A robot's elbow is a stack of plates, ball bearings and sleeves, all on one shaft. The shaft carries the stack and holds it together.

- Bearings and plates have 8 mm bores. The bearings must slide on by hand, without rattle.
- The stack is 53 mm long over the two outer plates.
- A wave washer, 0.8 mm high when fitted, goes on one end. It must stay compressed with 40 N.
- The stack is built up from one end and must come apart again for service.
- Worst load: 231 N on one bearing and 39 N on the other, in the same direction. They sit 5.4 mm inside the outer plates' middles, which are 50 mm apart.
- The joint swings through about 110 degrees, indoors.
- 400 a year.

The stack needs 53.8 mm between two removable shoulders, so the shaft has a circlip groove near each end. Circlips let the joint be built from one side and opened again with pliers.

The shaft is turned from stainless 303 and ground to 7.99 mm, 0.01 mm under the bores, so that bearings slide on without rattle. The grooves are 7.6 mm in diameter and 0.9 mm wide for 0.8 mm clips. The washer pushes the clips against the grooves' outer flanks, so these lie 55.4 mm apart: the 53.8 mm and two clips. Beyond each groove 1.2 mm of shaft remains, which makes 57.8 mm overall. Both ends are chamfered to lead the bearings on.

The nearer plate takes about 210 N. Bending under the loaded bearing is 210 x 5.4 / 50.3 = 23 MPa, so 8 mm is ample.

The model, in CadQuery:

```python
"""Elbow shaft."""

import cadquery as cq

GROUND_SLIP = 0.01
LEAD = 0.3  # lead-in chamfer
PLATE_T = 3
UPPER_Y = 23.5
UPPER_OUT = UPPER_Y + PLATE_T
PIVOT_D, PIVOT_END = 8, 1.2
C_GROOVE_D, C_CLIP_T, C_GROOVE_W = 7.6, 0.8, 0.9  # DIN 471
WAVE_H = 0.8


def turned(*outline):
    """A half section through (diameter, z) points, revolved about z."""
    section = cq.Workplane("XZ").polyline([(d / 2, z) for d, z in outline]).close()
    return section.revolve(360, (0, 0, 0), (0, 1, 0))


ELBOW_GRIP = 2 * UPPER_OUT + WAVE_H


def shaft_section(grip):
    """Half of a pivot shaft, from its middle. The circlip bears on its groove's outer flank."""
    d, groove = PIVOT_D - GROUND_SLIP, grip / 2 + C_CLIP_T - C_GROOVE_W
    end = groove + C_GROOVE_W + PIVOT_END
    return [
        (d, groove),
        (C_GROOVE_D, groove),
        (C_GROOVE_D, groove + C_GROOVE_W),
        (d, groove + C_GROOVE_W),
        (d, end - LEAD),
        (d - 2 * LEAD, end),
        (0, end),
    ]


grip = ELBOW_GRIP

half = shaft_section(grip)
shaft = turned(*[(d, -z) for d, z in half[::-1]], *half)

result = shaft
```
